- A pair of these, 94 mm apart, carries the sprung contact fingers of a strip welding jaw. 120 a year.
- Datum: the upright face that the part stands on, forward positive, and the height of the finger shaft's axis.
- Finger shaft: 16 mm, 25.5 mm forward, clamped endways by a nut. The fingers must swing without shake.
- Standing face: three M5 screws come through from behind at heights 7.5, -42.5 and -92.5 mm.
- Crossbar behind which the springs push: 20 mm high, held by an M5 stud. Its seat is centred 48.5 mm forward at height -97.8 mm, and faces forward and 20° down.
- Loads on each: 430 N forward at the crossbar, 250 N backward at the shaft.
- The fingers' upper ends stand 59 mm forward and need guarding from the side.
- A live copper bar runs above, from height 27.5 mm.
- Heat and flux dust.

All the interfaces lie in one plane, so a flat plate carries them. It is laser cut from 8 mm stainless 304, which stands heat and dust bare. Both sides use the same piece.

The net pull off the standing face is 430 - 250 = 180 N, but the crossbar's load sits low and tips the plate about its top edge. If the lowest screw held that alone, it would take (430 x 120.3 - 250 x 22.5) / 115 = 401 N. An M5 screw holds several kN, so strength doesn't set the thickness. The M5 threads in the edges do: 8 mm leaves 1.5 mm beside each.

The standing edge is 134 mm long and is milled square, because it sets how upright the plate is. The shaft's hole is reamed to 16 mm.

The crossbar's seat is cut into the outline at 20° and is 25 mm long for a 20 mm bar, so the bar seats fully. The front edge runs out to 71 mm, 12 mm past the fingers' upper ends, and guards them. The top stops at 22.5 mm, which leaves 5 mm of air under the live bar.

The model, in build123d:

```python
"""Side plate. Forward is -y: the standing face is at y = -37, and the finger shaft's axis at z = -112.5."""

from math import radians, tan
from build123d import *

def grid(across, along):
    return [(a, b) for a in across for b in along]


def both(size, middle=0):
    return middle - size, middle + size


PITCH = {3: 0.5, 4: 0.7, 5: 0.8, 6: 1, 8: 1.25, 10: 1.5, 12: 1.75, 16: 2, 18: 2.5, 20: 2.5}
TAP_DRILL = {3: 2.5, 4: 3.3, 5: 4.2, 6: 5, 8: 6.8, 10: 8.5, 12: 10.2, 16: 14}
DRILL_POINT = 140
ROLL_D = 50
STRIP_Y = -ROLL_D / 2
LINER_T = 4
FRONT_Y = STRIP_Y - LINER_T
FRONT_T = 8
FRONT_FACE = FRONT_Y - FRONT_T
JAW_AT, JAW_SLOPE = (0, -31, -316), 20
JAW_PIVOT = (40, 202)
SHAFT_D = 16
CROSSBAR_Z = 118
CROSSBAR_Y = (-33, -15)
SIDE_PLATE_T = 8
SIDE_PLATE_FRONT = -108
SIDE_PLATE_Z = (-224, -186, -99, -90)
SIDE_PLATE_SCREWS = (-105, -155, -205)
JAW = Location(JAW_AT) * Rot(JAW_SLOPE, 0, 0)  # the frame of the fingers, which lean 20 degrees


def where(frame, *point):
    return tuple((frame * Pos(*point)).position)


PIVOT = where(JAW, 0, *JAW_PIVOT)[1:]
SUBTRACT = Mode.SUBTRACT
TURN = {"+x": Rot(0, 90, 0), "-x": Rot(0, -90, 0), "+y": Rot(-90, 0, 0), "-y": Rot(90, 0, 0), "+z": Rot(0, 0, 0), "-z": Rot(180, 0, 0)}


def across(axis, at):
    """The sketch plane square to an axis; its own axes are the other two, in their order."""
    return {"x": Plane.YZ.offset(at), "y": Plane.XZ.offset(-at), "z": Plane.XY.offset(at)}[axis]


def on(side, at, points=((0, 0),)):
    """Places on the face that looks to that side, each with its z out of the face."""
    return [Location(across(side[1], at).from_local_coords(p)) * TURN[side] for p in points]


def outline(points):
    """A sketch through corners (a, b), or (a, b, radius) where they are round."""
    with BuildSketch() as sketch:
        corners = [p[:2] for p in points]
        clockwise = sum(a[0] * b[1] - a[1] * b[0] for a, b in zip(corners, corners[1:] + corners[:1])) < 0
        Polygon(*(corners[::-1] if clockwise else corners), align=None)
        for a, b, radius in (p for p in points if len(p) > 2 and p[2]):
            fillet(sketch.vertices().sort_by_distance((a, b, 0))[0], radius)
    return sketch.sketch


def pad(axis, span, sketch, mode=Mode.ADD):
    """Extrudes a sketch along an axis from one level to the other."""
    way = {"x": (1, 0, 0), "y": (0, 1, 0), "z": (0, 0, 1)}[axis]
    extrude(sketch.moved(across(axis, min(span)).location), abs(span[1] - span[0]), dir=way, mode=mode)


def chamfered(points):
    """The corners (r, z) of a half section given as (d, z), with each (d, z, chamfer) cut off."""
    corners = []
    for before, point, after in zip(points[-1:] + points[:-1], points, points[1:] + points[:1]):
        here = Vector(point[0] / 2, point[1])
        cuts = [here + (Vector(n[0] / 2, n[1]) - here).normalized() * point[2] for n in (before, after)] if len(point) > 2 else [here]
        corners += [(c.X, c.Y) for c in cuts]
    return corners


def spun(points):
    """The solid of a half section about z."""
    return Solid.revolve(Face(Wire.make_polygon([(r, 0, z) for r, z in chamfered(points)])), 360, Axis.Z)


def hole(places, d, depth, blind=False, thread=0, fit=False, bore=None, sink=None, lead=0):
    """Holes from the faces at those places. thread: its pitch; fit: reamed or bored to H7; bore: a counterbore's diameter and depth; sink: a countersink's diameter; lead: a chamfer."""
    mouth = [(bore[0], 0), (bore[0], -bore[1]), (d, -bore[1])] if bore else [(sink or d + 2 * lead, 0), (d, (d - sink) / 2 if sink else -lead)] if sink or lead else [(d, 0)]
    core, end = (TAP_DRILL[d], depth + 2 * thread) if thread and blind else (d, depth)
    floor = [(core, -depth), (core, -end)] if core < d else []
    point = core / 2 / tan(radians(DRILL_POINT / 2)) if blind else 0
    with Locations(*places):
        add(spun([(0, 0), *mouth, (d, -depth), *floor, (0, -end - point)]), mode=SUBTRACT)


def tapped(places, m, depth, blind=False):
    hole(places, m, depth, blind, thread=PITCH[m])


with BuildPart() as plate:
    bottom, knee, brow, top = SIDE_PLATE_Z
    seat_ends = [where(JAW, 0, CROSSBAR_Y[1], CROSSBAR_Z + z)[1:] for z in (13, -12)]
    pad("x", both(SIDE_PLATE_T / 2), outline([(FRONT_FACE, top), (-62, top), (SIDE_PLATE_FRONT, brow, 3), (SIDE_PLATE_FRONT, knee), *seat_ends, (seat_ends[1][0] + 8, bottom), (FRONT_FACE, bottom)]))
    hole(on("+x", SIDE_PLATE_T / 2, [PIVOT]), SHAFT_D, SIDE_PLATE_T, fit=True)
    tapped(on("+y", FRONT_FACE, grid([0], SIDE_PLATE_SCREWS)), 5, 10, blind=True)
    tapped([JAW * p for p in on("-y", CROSSBAR_Y[1], [(0, CROSSBAR_Z)])], 5, 10, blind=True)

result = plate.part
```
